This part holds a mower's wheel shaft down in its swing arm and carries the suspension spring. Measure from the shaft's axis, z up.

The shaft is 12 mm round with flats 10 apart, so its upper flat is at z = 5, and the seat is 30 mm long. The arm's top face is at z = 4.5. Two M5 screws enter the arm 17 mm either side of the shaft; at 3.5 N m each pulls about 3,500 N.

A coil spring, 20 mm inside and 24 outside, stands centrally at z = 12 and pushes with 45 N at ride height. Above it, inside the spring, hangs a rubber stop with its tip at z = 22.5. It must be met when the arm has swung up 3°, which is 6.3 mm here.

It gets mud, water and fertiliser. We build 80,000 a year.

At 80,000 a year and with no close fits, this is a casting used as it comes from the die: A380, tumbled and painted, with cored screw holes.

The flat and the spring seat leave 7 mm for the plate. It measures 46 × 29.6, which keeps it just inside the 30 mm seat. It stands 0.5 clear of the arm, so the screws press the shaft and not the arm.

A 19 mm boss rises 4 mm above the plate. It centres the spring, and its top at z = 16 meets the rubber stop after about 6.3 mm. It also stiffens the middle. The screws bend the plate over the edge of the flat with 3,500 N × 13.7 mm = 48 N m. The plate alone would see about 200 MPa, above the alloy's yield of about 160; with the boss it is about 125. A tapered hollow from below keeps the boss from becoming a thick lump.

The part in FreeCAD (millimetres):

```python
"""Axle clamp. Presses the shaft's upper flat, and seats the spring."""

import math
import FreeCAD as App
import Part
from FreeCAD import Vector

CLAMP_X, CLAMP_LENGTH, CLAMP_TOP, CLAMP_BOSS = 17, 30, 12, 16  # its screws are tightened to 3.5 N m
CLAMP_HALF = 23
SHAFT_FLATS = 10


def tan(degrees):
    return math.tan(math.radians(degrees))


def outline(x0, x1, y0, y1, z, cut):
    """A closed rectangle at height z, its corners rounded by Bezier curves that start cut away from them."""
    points = [Vector(x0, y0, z), Vector(x1, y0, z), Vector(x1, y1, z), Vector(x0, y1, z)]
    along = [Vector(1, 0, 0), Vector(0, 1, 0), Vector(-1, 0, 0), Vector(0, -1, 0)]
    edges = []
    for k, point in enumerate(points):
        following = points[(k + 1) % 4]
        start = point - along[k - 1] * cut
        end = point + along[k] * cut
        curve = Part.BezierCurve()
        curve.setPoles([start, point, end])
        edges.append(curve.toShape())
        edges.append(Part.LineSegment(end, following - along[k] * cut).toShape())
    return Part.Wire(edges)


def pad(x0, x1, y0, y1, z0, z1, draft, cut):
    """The outline at z0, narrowing toward z1 by the draft."""
    inset = abs(z1 - z0) * tan(draft)
    bottom = outline(x0, x1, y0, y1, z0, cut)
    top = outline(x0 + inset, x1 - inset, y0 + inset, y1 - inset, z1, cut - inset)
    return Part.makeLoft([bottom, top], True, True)


def peg(at, z0, z1, d, draft):
    """A round of diameter d at z0, which narrows toward z1 by the draft (widening, if that is negative)."""
    height = abs(z1 - z0)
    return Part.makeCone(d / 2, d / 2 - height * tan(draft), height, Vector(at[0], at[1], z0), Vector(0, 0, z1 - z0))


low = SHAFT_FLATS / 2
clamp = pad(-CLAMP_HALF, CLAMP_HALF, 0.2 - CLAMP_LENGTH / 2, CLAMP_LENGTH / 2 - 0.2, low, CLAMP_TOP, 2, 5)
clamp = clamp.fuse(peg((0, 0), CLAMP_TOP, CLAMP_BOSS, 19, 5)).removeSplitter()
clamp = clamp.cut([peg((0, 0), low, CLAMP_BOSS - 4, 10, 5)] + [peg((side * CLAMP_X, 0), CLAMP_TOP, low, 5.5, -3) for side in (-1, 1)])

result = clamp
Part.show(result)
```
